Two of these hold a cartridge gun together lengthwise, so 40,000 a year are needed. Each pulls a front plate, 5 mm thick, towards a rear plate, 4 mm thick. The outer faces of the plates, where M6 cap nuts seat, are 294.5 mm apart. The cap nuts have 7.2 mm of usable thread before their domes close. Between the plates it lies in a plastic body, in channels 6.4 mm wide, and has to be pushed through from one end. In a stall the pair carries 5.6 kN, shared equally. The ends see rain and dust.

A plain wire with a thread at each end does this job, and rolling the threads wastes no metal. I cut 5.3 mm wire of 23MnB4 to 305.5 mm and roll 12 mm of M6 on both ends. Rolling raises the thread to 6 mm, which still slides through the 6.4 mm channels. The rods are hardened to class 10.9 and zinc plated.

With half the thrust, 2.8 kN, on the thread's 20.1 mm², the stress is 139 MPa, and the rod stretches by less than 0.2 mm.

The length puts 5.5 mm of rod into each cap nut. That leaves 1.7 mm before the dome at each end, or 3.4 mm in all for a frame that comes out short. The 12 mm of thread reaches through the thicker plate with 1.5 mm to spare, so a nut can't run out of thread before it clamps. Both tips have 0.5 mm chamfers to start the nuts.

The model, in CadQuery:

```python
"""Tie rod."""

import cadquery as cq

CRADLE_L = 242
TIE_D = 6
TIE_WIRE = 5.3
TIE_THREAD, TIE_IN_NUT = 12, 5.5  # the cap nuts keep 3.4 of thread in hand for the frame's length
RING_L = 10
FRONT_PLATE_T = 5
PLATE_SUNK = 1.5
PLATE_T = 4
RING_Z = -CRADLE_L - RING_L
PAD_Z = 35
TIE_FRONT, TIE_REAR = RING_Z + PLATE_SUNK - FRONT_PLATE_T, PAD_Z + PLATE_T  # where the cap nuts seat
TIE_L = TIE_REAR - TIE_FRONT + 2 * TIE_IN_NUT

result = (
    cq.Workplane("XY")
    .circle(TIE_D / 2)
    .extrude(TIE_THREAD)  # rolled M6 threads
    .faces(">Z")
    .workplane()
    .circle(TIE_WIRE / 2)
    .extrude(TIE_L - 2 * TIE_THREAD)
    .faces(">Z")
    .workplane()
    .circle(TIE_D / 2)
    .extrude(TIE_THREAD)
    .faces("<Z or >Z")
    .edges()
    .chamfer(0.5)
)
```
